Inside the last bending length of a soft robotic finger, the pull cord must be held at its distance from the finger's axis when the finger curls. With the axis as datum and −y toward the pad, the cord slides in a ceramic eyelet, 2 mm across, at (0, −6). Two steel coils of 1.6 mm run parallel to the axis at (±4.7, −0.5) and are strong enough to hold it. The part ties the eyelet to both coils, against a pull of up to 35 N toward the pad, and must slide along the coils while they are threaded. A sensor lead moves within 2 mm of the axis and needs free passage. The rubber skin lies 8.9 mm from the axis on the pad side, and the part must be thin enough to sit in a lattice wall. Seven go into each hand: 700 a year, in a place that may get wet.

All the load lies in one plane, so a flat plate is enough: a V with its nose round the eyelet and an arm to each coil. It is cut by laser from 0.4 mm stainless spring strip, which is thin enough for the wall and doesn't rust.

The arms are 3.4 mm wide. The narrowest section is beside the 2.2 mm eye, with 0.6 mm of metal on each side: 35 / (2 × 0.6 × 0.4) = 73 MPa on average. Bending of the ring comes on top, and the total is estimated to stay under 400 MPa. A 1.2 mm fillet eases the corner between the arms.

The V stays open toward the back. Its arms pass 2.2 mm from the axis, which leaves the lead its 2 mm. The nose ends at 7.7 mm, under the skin. Coil holes of 1.8 mm let the plate slide on the 1.6 mm coils. Tumbling takes off the cut edges, and paint matches the plate to the finger.

The model, in CadQuery:

```python
"""Short yoke."""

import math
import cadquery as cq

SPINE_HOLE_D = 1.8
SPINE_GAUGE = 9.4
SPINE_SHIFT = 0.5
YOKES = {"Long": 8, "Medium": 7, "Short": 6}
YOKE_T = 0.4
YOKE_W = 3.4
YOKE_EYE_D = 2.2
YOKE_FILLET = 1.2


def polar(angle, radius, z=0.0):
    """A point at an angle from the front (-y) toward +x."""
    return cq.Vector(radius * math.sin(math.radians(angle)), -radius * math.cos(math.radians(angle)), z)


def spines(pad=0):
    """Where the two coils cross the plate; pad is the angle from the front to the pad's side."""
    return [polar(pad, SPINE_SHIFT) + polar(pad + 90, side * SPINE_GAUGE / 2) for side in (-1, 1)]


reach = YOKES["Short"]
nose = cq.Vector(0, -reach, 0)

plate = cq.Workplane("XY")
for at in spines():
    arm = at - nose
    middle = (at + nose) * 0.5
    plate = plate.union(
        cq.Workplane("XY")
        .moveTo(middle.x, middle.y)
        .slot2D(arm.Length + YOKE_W, YOKE_W, math.degrees(math.atan2(arm.y, arm.x)))
        .extrude(YOKE_T)
    )

result = (
    plate.edges(cq.selectors.NearestToPointSelector((0, -reach / 2, YOKE_T / 2)))
    .fillet(YOKE_FILLET)
    .faces(">Z")
    .workplane(origin=(0, 0, 0))
    .pushPoints([(at.x, at.y) for at in spines()])
    .hole(SPINE_HOLE_D)
    .faces(">Z")
    .workplane(origin=(0, 0, 0))
    .pushPoints([(nose.x, nose.y)])
    .hole(YOKE_EYE_D)
)
```
